Design the lower half of a clamp that holds a milling spindle on a robot's bracket.

- Spindle: 110 mm across, 23 kg with its tool. Its axis lies 105 mm in front of the bracket plate. Over 300 mm of its length is free for clamping.
- Bracket plate: 190 mm wide, 20 thick, free to be drilled.
- Upper half: a cap 148 mm long that meets this part at the spindle's axis with a 2 mm gap. Six M8 screws come down 73 mm to each side of the axis, at the middle and 58 mm either way along it.
- Behind the part, six M8 screws on an 80 mm circle hold the bracket to the robot. That circle's centre lies 9 mm along from the part's middle. A driver must reach them with the part in place.
- If the cutter is caught, the robot twists the joint with 580 N m about that circle's centre.
- The bracket's earth wire ends here.
- 300 a year.

The section is the same all along, so at 300 a year I have it extruded in 6063-T6 and saw it to 148 mm, the cap's length. The bore comes 2 mm small and is then bored to 110. A hollow of 28 × 84 mm under the bed saves weight and leaves 10 mm of metal below the spindle.

The foot is 180 mm wide and 16 thick. Four M8 bolts pass through it, 116 × 162 mm apart. Under 580 N m each takes 580 / (4 × 0.1) = 1.45 kN sideways. Two 8 mm dowels, 124 mm apart, keep the spindle's direction when the clamp comes off.

Six 15 mm holes run down through the bed, so the robot's screws and a driver pass before the spindle goes in. The cap's M8 threads are 18 mm deep, with 14 mm of metal between thread and bore. An M6 thread in one end face takes the earth wire.

The part in CadQuery (millimetres):

```python
"""Saddle.

x counts from the robot's flange: the bracket plate's front is at x = 60, the spindle's axis at x = 165, z = 0.
The spindle runs along y. The robot's screw circle has its centre at y = 0, and the part's middle is at y = -9.
"""

import math
import cadquery as cq

PITCH = {6: 1, 8: 1.25}
TAP_DRILL = {6: 5, 8: 6.8}
CLEARANCE = {8: 9}
TOOTHED_WASHER, RING_LUG_T = (6.4, 11, 0.7), 1  # under each earth screw a toothed washer bites bare metal, and one ring lug lies on it
EARTH_STACK = TOOTHED_WASHER[2] + RING_LUG_T
SMALL_DOWEL = (8, 16)
FLANGE_CIRCLE = 80
ADAPTER_L = 40
BRACKET_T = 20
BRACKET_X = ADAPTER_L + BRACKET_T
SPINDLE_AT = (165, 0)
SPINDLE_D = 110
CLAMP_ENDS = (-83, 65)
CLAMP_L = CLAMP_ENDS[1] - CLAMP_ENDS[0]
CLAMP_MIDDLE = sum(CLAMP_ENDS) / 2
CLAMP_W = 168
CLAMP_GAP = 2
SADDLE_FOOT = BRACKET_X + 16
SADDLE_TOP = SPINDLE_AT[0] - CLAMP_GAP / 2


def cutter(*steps):
    """A round feature of (diameter, depth) steps with a drill point, downward from its mouth."""
    points, top = [(0, 0)], 0
    for d, depth in steps:
        points += [(d / 2, -top), (d / 2, -depth)]
        top = depth
    points.append((0, -top - steps[-1][0] / 2 / math.tan(math.radians(70))))
    return cq.Workplane("XZ").polyline(points).close().revolve(360, (0, 0), (0, 1)).val()


def tap(size, length, stack):
    """Tapped hole for a screw whose head sits a stack above the mouth; drilled two pitches deeper."""
    depth = length + math.ceil(1.5 * PITCH[size]) - stack
    return cutter((size, depth), (TAP_DRILL[size], depth + 2 * PITCH[size]))


def saddle_profile():
    half = [(SADDLE_TOP, CLAMP_W / 2, 0), (130, CLAMP_W / 2, 20), (92, 70, 8), (SADDLE_FOOT, 70, 4), (SADDLE_FOOT, 90, 2), (BRACKET_X, 90, 0)]
    places = half + [(x, -z, r) for x, z, r in reversed(half)]
    body = (
        cq.Workplane("XZ", origin=(0, CLAMP_ENDS[1], 0))
        .polyline([(x, z) for x, z, r in places])
        .close()
        .extrude(CLAMP_L)
    )
    for x, z, r in places:
        if r:
            body = body.edges(cq.selectors.NearestToPointSelector((x, CLAMP_MIDDLE, z))).fillet(r)
    window = (
        cq.Workplane("XZ", origin=(86, CLAMP_ENDS[1], 0))
        .rect(28, 84)
        .extrude(CLAMP_L)
        .edges("|Y")
        .fillet(8)
    )
    return body.cut(window)


seat_bore = (
    cq.Workplane("XZ", origin=(0, CLAMP_ENDS[1], 0))
    .center(*SPINDLE_AT)
    .circle(SPINDLE_D / 2)
    .extrude(CLAMP_L)
)

# From the bracket's side
saddle_screws = (
    cq.Workplane("YZ", origin=(BRACKET_X, CLAMP_MIDDLE, 0))
    .rarray(116, 162, 2, 2)
    .circle(CLEARANCE[8] / 2)
    .extrude(SADDLE_FOOT - BRACKET_X)
)
dowel_hole = cutter((SMALL_DOWEL[0], SMALL_DOWEL[1] / 2 + 1 + 3))
saddle_dowels = (
    cq.Workplane("ZY", origin=(BRACKET_X, CLAMP_MIDDLE, 0))
    .pushPoints([(-62, 0), (62, 0)])
    .eachpoint(lambda loc: dowel_hole.moved(loc), True)
)

# From the cap's side
cap_tap = tap(8, 35, SPINDLE_AT[0] + 18 - SADDLE_TOP)
cap_screws = (
    cq.Workplane("YZ", origin=(SADDLE_TOP, CLAMP_MIDDLE, 0))
    .rarray(58, 146, 3, 2)
    .eachpoint(lambda loc: cap_tap.moved(loc), True)
)
tool_screws = (
    cq.Workplane("YZ", origin=(BRACKET_X - 0.5, 0, 0))
    .polarArray(FLANGE_CIRCLE / 2, 30, 360, 6)
    .circle(15 / 2)
    .extrude(142 - (BRACKET_X - 0.5))
)

# From the clamp's end
bond_tap = tap(6, 12, EARTH_STACK)
bond_screw = (
    cq.Workplane("ZX", origin=(0, CLAMP_ENDS[1], 0))
    .pushPoints([(-58, 116)])
    .eachpoint(lambda loc: bond_tap.moved(loc), True)
)

result = (
    saddle_profile()
    .cut(seat_bore)
    .cut(saddle_screws)
    .cut(saddle_dowels)
    .cut(cap_screws)
    .cut(tool_screws)
    .cut(bond_screw)
)
```
